We need the upper body of a toy tarantula, hairy outside. Datum: floor under the wheel axle, x left, y rearward, z up, in mm.

- Chassis: the joint is at z 9 ahead of y 6 and climbs to z 21 at y 56. There the body runs from y −46 to 86 and is 55 wide at y −5, 41 at y 18 and 66 at y 51.
- Five 2.3 mm screws come from below at (0, −32.4), (±14.3, 17.5) and (±20.8, 65.5); seats at z 10.5, 17 and 24.
- Ten limbs leave through the lower edge and need openings 9 to 11 wide, up to z 16.4 for the front legs and 15.2 for the rest. The legs pivot at (±17.5, −20.5), (±21, −11.5), (±21, −0.3) and (±19.7, 11), the palps sit at (±10, −26.5).
- Eyes: 3 mm lamps at (±4.6, −26.4). Receiver: 4 mm lens at (0, 49), base at z 51.4.
- Gearbox top: z 33.5 at y −1.3, 24 wide. It may carry load.
- Leg plate: top at z 13.4; hold it down at (±20.6, −16.3) and (±21.2, 5.3).

A hand presses with 30 N. 200,000 a year.

A hairy skin with this much shape, 200,000 times a year, points to moulded ABS with flock on top. The wall is 1.5 mm. The body is widest at the joint and leans in above it, so the shell leaves a two-plate mould straight up, and the limb openings are arches open at the lower edge, which need no slides.

Five bosses of 4.6 mm reach down to the screw seats. Their holes are cored to within 1.5 mm of the wall, to avoid sinks outside, and webs tie the rear four to the sides.

Over the front body, which the ten openings weaken, the 1.5 mm wall shouldn't carry 30 N alone, so a cross rib ends about 0.2 mm above the gearbox and passes the hand's load to it. The abdomen stands some 10 mm higher and has no such rib; its dome carries the hand itself. With a radius of about 40 mm and 2200 MPa for ABS it gives 0.4 × 30 × 40 / (2200 × 1.5²) = 0.1 mm, and a fingertip stresses it to about 0.5 × 30 / 1.5² = 7 MPa, where ABS yields at some 40 MPa. Four more ribs stop 0.15 mm above the leg plate.

The eyes get 3.25 mm holes. The receiver gets a 4.3 mm window in a dimple, with a shallow pocket inside that lets the lens stand proud of the flock.

CAD program (build123d, mm):

```python
"""Shell."""

import math
from functools import cache
from build123d import *

WALL = 1.5
DRAFT = 1.0
SEAT_DRAFT = 0.6
BELLY = 3.0  # underside of the belly plate
FLOOR = 4.4  # its upper face
SEAM_LOW, SEAM_HIGH, SEAM_FROM, SEAM_TO = 9, 21, 6, 56  # the seam of shell and chassis climbs through the waist
BODY = [(-37, 1, 10, 8), (-35.5, 8.5, 18.5, 2), (-31, 16.5, 28.5, -3), (-24, 22.5, 35.5, -5), (-15, 26, 40.5, -5), (-5, 27.3, 42.5, -5),
        (4, 26.2, 41.8, -5), (11, 24, 39.3, -5.5), (15, 22, 37.6, -6), (18, 20.3, 36.6, -6), (21, 21.2, 38, -6), (25, 23.2, 40.6, -6), (33, 28, 46.5, -5), (42, 31.8, 51.5, -3.5),
        (51, 33, 53, -3), (60, 31.6, 50.8, -3), (69, 27.2, 45.5, -2.5), (77, 20.2, 38, 0.5), (82.5, 12, 30.5, 8), (85, 6, 25.5, 14.5), (86, 1, 22, 20)]
BODY_FULLNESS = (2.25, 2.6)  # above and below the seam; 2 is an ellipse
FURROW_Y, FURROW_LENGTH, FURROW_WIDTH, FURROW_DEPTH = -9, 9, 4, 1.6
CREASE_LENGTH, CREASE_D, CREASE_Z, CREASE_SLOPE = 50, 3, 41.4, 11  # the crease along the bottom of the furrow
BROW_R, BROW_H, BROW_PROUD = 7, 19, 0.9  # the swelling over each limb
FANG = [(-24, 3, 24, 6.5), (-27, 4.6, 29.5, 5.5), (-31, 5.5, 31, 4.5), (-35, 5.6, 28, 4), (-39, 5.2, 23, 3.8), (-42.5, 4.3, 17, 4.4), (-45, 2.7, 12.3, 6.2), (-46, 0.6, 9.7, 8.4)]
FANG_X, FANG_FULLNESS, CLEFT = 5.3, (2.7, 2.1), 4
EYE = (4.6, -26.4)
EYE_D = 3
LENS = (0, 49)
LENS_Z = 51.4
WINDOW_D = 4.3
DIMPLE_D = 7.5
LIMBS = {
    "front": ((17.5, -20.5), -58, [(26.5, -27.5, 12.5, 10.5), (41.5, -43, 37, 9.7), (55.5, -72, 32.5, 9.4), (57.5, -80.5, 26.5, 8.7), (59.3, -88.5, 19.7, 8), (60.5, -97.5, 18.3, 7.5)]),
    "second": ((21, -11.5), -18, [(33, -14.4, 11.5, 9.6), (45, -17, 30, 10), (66.5, -25.5, 25, 9), (71, -26.5, 17, 9), (74.5, -27, 8.7, 8.2), (79.5, -29, 8.2, 9), (83, -31, 7.7, 7.8)]),
    "third": ((21, -0.3), 12, [(32.5, 0.1, 11.8, 10), (49, 4, 25.5, 9.5), (71, 8, 19.5, 9.2), (77, 9, 15.5, 8), (84, 10, 11, 9.3), (88.5, 12.5, 10, 9.5), (92.5, 15, 9, 7.2)]),
    "hind": ((19.7, 11), 42, [(28.5, 17, 11.3, 9.3), (40, 29, 28.5, 9.5), (56.5, 43.5, 25, 9.3), (60.5, 45.5, 19, 8), (65.5, 48, 12.5, 8.5), (68, 52, 9.5, 8.8), (70, 55.5, 7.7, 8)]),
    "palp": ((10, -26.5), -76, [(16.5, -36.5, 12, 9.3), (17.3, -45, 21.5, 8.8), (17.8, -62.5, 16, 7.2), (18, -68.5, 13, 7.2), (18, -74, 9, 7.5), (18, -78.5, 10.3, 7.5)]),
}
ARCHES = {"front": (-43, 10.6, 16.4), "second": (-14, 9.4, 15.2), "third": (3, 11, 15.2), "hind": (42, 10.4, 15.2), "palp": (-57, 9, 15.2)}
ARCH_REACH = 11
WHEEL_D = 20
RUNNING = 0.15
MAIN_REACH = 14.9
MAIN_ANGLE = 95
CASE_IN = 10.9
CASE_WALL = 1.2
CASE_OUT = CASE_IN + CASE_WALL
MAIN_CROWN = (5.8, 6.9)
MAIN_ROOM = MAIN_CROWN[1] + 0.45
RETAINER_Z, RETAINER_T = 12, 1.4


def polar(origin, reach, degrees):
    return (origin[0] + reach * math.cos(math.radians(degrees)), origin[1] + reach * math.sin(math.radians(degrees)))


AXLE = (0, WHEEL_D / 2)
MAIN = polar(AXLE, MAIN_REACH, MAIN_ANGLE)
PILOT_D = 1.8
SCREW_BOSS_D = 4.6
TOWERS = [(0, -32.4, 10.5), (14.3, 17.5, 17), (-14.3, 17.5, 17), (20.8, 65.5, 24), (-20.8, 65.5, 24)]  # x, y, top
SOCKET = 0.8
HOLD_DOWNS = [(20.6, -16.3), (21.2, 5.3)]
RECEIVER_BODY = (7, 5, 2.8)
LENS_FROM_LEADS = 4.4
UPPER = 1


def slope(degrees):
    return math.tan(math.radians(degrees))


def both(*points):
    """Each point and its mirror image on the right side."""
    return [(side * x, *rest) for x, *rest in points for side in (1, -1)]


def pillar(at, d, z0, z1, draft=DRAFT):
    """A round boss or core pin that grows from z0 and has the diameter d at its free end z1."""
    root = d / 2 + abs(z1 - z0) * slope(draft)
    return Solid.make_cone(root, d / 2, abs(z1 - z0), Plane((*at, z0), z_dir=(0, 0, z1 - z0))) if draft else Solid.make_cylinder(d / 2, abs(z1 - z0), Plane((*at, z0), z_dir=(0, 0, z1 - z0)))


def block(x0, x1, y0, y1, z0, z1, draft=DRAFT):
    """A rib or pocket that grows from z0 and has the given sizes at its free end z1."""
    grow = abs(z1 - z0) * slope(draft)
    (x0, x1), (y0, y1) = sorted((x0, x1)), sorted((y0, y1))
    return Solid.make_loft([Wire.make_polygon([(x0 - g, y0 - g, z), (x1 + g, y0 - g, z), (x1 + g, y1 + g, z), (x0 - g, y1 + g, z)]) for g, z in ((grow, z0), (0, z1))], ruled=True)


def lead_in(at, d, z, way, size=0.3):
    """The countersink at the mouth of a hole that runs from z along way."""
    return Solid.make_cone(d / 2 + size, d / 2 - 0.1, size + 0.1, Plane((*at, z), z_dir=(0, 0, way)))


def pilot(at, mouth, floor):
    """The hole for a thread-forming screw."""
    return [pillar(at, PILOT_D + 0.1 - 2 * abs(floor - mouth) * slope(SEAT_DRAFT), mouth, floor, SEAT_DRAFT), lead_in(at, PILOT_D, mouth, floor - mouth)]


def ring(points):
    return Wire(Edge.make_spline([Vector(p) for p in points], periodic=True, parameters=list(range(len(points) + 1))))


def smooth(rows, count):
    """Rows at even steps along a smooth curve through the given ones."""
    steps = [math.hypot(b[0] - a[0], max(abs(v - u) for u, v in zip(a[1:3], b[1:3]))) for a, b in zip(rows, rows[1:])]
    rates = [[(v - u) / h for u, v in zip(a, b)] for a, b, h in zip(rows, rows[1:], steps)]
    turns = [[(p * k + q * h) / (h + k) for p, q in zip(a, b)] for a, b, h, k in zip(rates, rates[1:], steps, steps[1:])]
    turns = [[(3 * r - t) / 2 for r, t in zip(rates[0], turns[0])], *turns, [(3 * r - t) / 2 for r, t in zip(rates[-1], turns[-1])]]
    out = []
    for i in range(count):
        s, k = i * sum(steps) / (count - 1), 0
        while k < len(steps) - 1 and s > steps[k]:
            s, k = s - steps[k], k + 1
        t, h = s / steps[k], steps[k]
        out.append([(1 + 2 * t) * (1 - t) ** 2 * a + t * (1 - t) ** 2 * h * p + t * t * (3 - 2 * t) * b + t * t * (t - 1) * h * q for a, b, p, q in zip(rows[k], rows[k + 1], turns[k], turns[k + 1])])
    return out


def seam(y):
    t = min(max((y - SEAM_FROM) / (SEAM_TO - SEAM_FROM), 0), 1)
    return SEAM_LOW + (SEAM_HIGH - SEAM_LOW) * t * t * (3 - 2 * t)


def inset(rows, wall):
    """The rows of the room that a wall of this thickness leaves."""
    fine = smooth(rows, 600)
    first, last = sorted((rows[0][0], rows[-1][0]))
    out, count = [], 2 * len(rows) + 4
    for k in range(count + 1):
        y = (first + last) / 2 - ((last - first) / 2 - wall - 0.1) * math.cos(math.pi * k / count)
        near = [(r, math.sqrt(wall ** 2 - (r[0] - y) ** 2)) for r in fine if abs(r[0] - y) < wall]
        out.append((y, max(min(r[1] - g for r, g in near), 0.5), max(min(r[2] - g for r, g in near), seam(y) + 0.5), min(max(r[3] + g for r, g in near), seam(y) - 0.5)))
    return out


def section(y, half, top, bottom, fullness, count, furrow, start):
    """The outline across the body at y; it is widest at the seam and leans in from there."""
    points = []
    for k in range(count):
        turn = 2 * math.pi * k / count + math.radians(start)
        across, up = math.cos(turn), math.sin(turn)
        power, height = (fullness[0], top - seam(y)) if up > 0 else (fullness[1], seam(y) - bottom)
        reach = (abs(across) ** power + abs(up) ** power) ** (-1 / power)
        x, z = across * reach * (half - abs(up) * reach * min(height * slope(DRAFT), half / 5)), up * reach * height
        dip = furrow * (up > 0) * math.exp(-((y - FURROW_Y) / FURROW_LENGTH) ** 4 - (x / FURROW_WIDTH) ** 2)
        points.append((x, y, seam(y) + z - dip))
    return ring(points)


@cache
def trunk(wall, half):
    """Front body and abdomen, or the room inside them, with the belly flattened. The loft closes opposite the half that is used."""
    rows = smooth(inset(BODY, wall) if wall else BODY, 60)
    whole = Solid.make_loft([section(*row, BODY_FULLNESS, 48, FURROW_DEPTH, -90 * half) for row in rows])
    return whole.cut(Solid.make_box(200, 200, 50, Plane((-100, -80, BELLY + (FLOOR - BELLY) * wall / WALL - 50))))


@cache
def fangs(wall, half):
    """The two fang lobes; outside, a third lobe fills the foot of the cleft between them."""
    rows = smooth(inset(FANG, wall) if wall else FANG, 16)
    lobe = Solid.make_loft([section(*row, FANG_FULLNESS, 24, 0, -90 * half) for row in rows])
    return [lobe.translate(v) for v in [(FANG_X, 0, 0), (-FANG_X, 0, 0), (0, CLEFT, 0)][:2 if wall else 3]]


@cache
def skin(wall, half):
    return trunk(wall, half).fuse(*fangs(wall, half))


def under_seam(lift=0):
    """All that lies below the seam."""
    third = (SEAM_TO - SEAM_FROM) / 3
    climb = [Vector(-90, SEAM_FROM + k * third, (SEAM_LOW if k < 2 else SEAM_HIGH) + lift) for k in range(4)]
    corners = [climb[-1], Vector(-90, 150, SEAM_HIGH + lift), Vector(-90, 150, -60), Vector(-90, -110, -60), Vector(-90, -110, SEAM_LOW + lift), climb[0]]
    return Solid.extrude(Face(Wire([Edge.make_bezier(*climb), *(Edge.make_line(a, b) for a, b in zip(corners, corners[1:]))])), (180, 0, 0))


@cache
def arches(top):
    """The ten openings for the limbs: arches in the shell, or notches that widen upward in the chassis."""
    out = []
    for name, (way, width, crown) in ARCHES.items():
        pivot = LIMBS[name][0]
        for at, heading in ((pivot, way), ((-pivot[0], pivot[1]), 180 - way)):
            face = Plane((*at, 0), z_dir=(*polar((0, 0), 1, heading), 0), x_dir=(*polar((0, 0), 1, heading + 90), 0))
            half, spring = width / 2, crown - width / 2 + 0.6
            with BuildSketch(face) as arch:
                with BuildLine():
                    if top:
                        Polyline((-half + 0.1, spring), (-half - 0.2, 0), (half + 0.2, 0), (half - 0.1, spring))
                        ThreePointArc((half - 0.1, spring), (0, crown), (-half + 0.1, spring))
                    else:
                        Polyline((-half - 0.3, 13), (-half + 0.2, FLOOR + 0.5), (-half + 0.7, FLOOR + 0.1), (half - 0.7, FLOOR + 0.1), (half - 0.2, FLOOR + 0.5), (half + 0.3, 13), close=True)
                make_face()
            out.append(Solid.extrude(arch.sketch.face(), face.z_dir * ARCH_REACH))
    return out


def shell_fittings():
    with BuildPart() as part:
        add([pillar((x, y), SCREW_BOSS_D, 56, top, SEAT_DRAFT) for x, y, top in TOWERS])
        for x, y, top in TOWERS[1:]:  # webs that tie the bosses to the wall
            add(block(x, math.copysign(34, x), y - 0.6, y + 0.6, 56, top + SOCKET + 0.5, SEAT_DRAFT))
        for x, y in both(*HOLD_DOWNS):  # ribs that keep the retainer down on its posts
            add(block(x, math.copysign(30, x), y - 0.65, y + 0.65, 40, RETAINER_Z + RETAINER_T + RUNNING, SEAT_DRAFT))
        # a hand that leans on the crown bears through this rib on the gearbox, and so on the wheels
        add(block(-CASE_OUT, CASE_OUT, MAIN[0] - 0.65, MAIN[0] + 0.65, 50, MAIN[1] + MAIN_ROOM + CASE_WALL + 0.3, SEAT_DRAFT))
    return part.part


def shell_pilots():
    """Cored to 1.5 short of the wall, so that the bosses leave no sink."""
    out = []
    for x, y, top in TOWERS:
        roof = max(p.Z for p, _ in trunk(WALL, UPPER).faces().sort_by(SortBy.AREA)[-1].find_intersection_points(Axis((x, y, 0), (0, 0, 1))))
        out += pilot((x, y), top, roof - 1.5)
    return out


def spindle(at, radius, half):
    """An ellipsoid about the z axis of the plane at."""
    with BuildPart() as part:
        with BuildSketch(Plane.XZ):
            Ellipse(radius, half)
            split(bisect_by=Plane.YZ)
        revolve(axis=Axis.Z)
    return part.part.moved(at.location)


def brows():
    """The lobes of the front body over the limbs, with a flute between each two."""
    out = []
    for name, (way, _, _) in ARCHES.items():
        ray = Axis((*LIMBS[name][0], SEAM_LOW + 1), (*polar((0, 0), 1, way), 0))
        reach = max((p - ray.position).dot(ray.direction) for p, _ in trunk(0, UPPER).faces().sort_by(SortBy.AREA)[-1].find_intersection_points(ray))
        for x, y in both(polar(LIMBS[name][0], reach + BROW_PROUD - BROW_R, way)):
            out.append(spindle(Plane((x, y, SEAM_LOW - 0.5), x_dir=(-x, -y, 0), z_dir=(0, 0, 1)), BROW_R, BROW_H))
    return out


def crease():
    return spindle(Plane((0, FURROW_Y, CREASE_Z), x_dir=(0, *polar((0, 0), 1, CREASE_SLOPE + 90)), z_dir=(0, *polar((0, 0), 1, CREASE_SLOPE))), CREASE_D / 2, CREASE_LENGTH / 2)


def receiver_seat():
    """A shallow pocket inside the shell, which lets the lens stand proud of the flock."""
    long, wide, _ = RECEIVER_BODY
    return block(LENS[0] + LENS_FROM_LEADS - long - 0.25, LENS[0] + LENS_FROM_LEADS + 0.25, LENS[1] - wide / 2 - 0.25, LENS[1] + wide / 2 + 0.25, LENS_Z - 2, LENS_Z + 0.05, 20)


def shell_windows():
    dimple = Solid.make_cone(WINDOW_D / 2, DIMPLE_D - WINDOW_D / 2, 1.2, Plane((*LENS, LENS_Z + 1)))
    return [*(pillar(at, EYE_D + 0.25, 26, 40, 0) for at in both(EYE)), pillar(LENS, WINDOW_D, LENS_Z - 1, LENS_Z + 1, 0), dimple]


@cache
def make_shell():
    with BuildPart() as part:
        add(skin(0, UPPER))
        for brow in brows():
            add(brow)
        add(crease(), mode=Mode.SUBTRACT)
        add(skin(WALL, UPPER).cut(shell_fittings()), mode=Mode.SUBTRACT)
        add(under_seam(), mode=Mode.SUBTRACT)
        add(arches(True), mode=Mode.SUBTRACT)
        add([receiver_seat(), *shell_pilots()], mode=Mode.SUBTRACT)
        add(shell_windows(), mode=Mode.SUBTRACT)
    return part.part


result = make_shell()
```
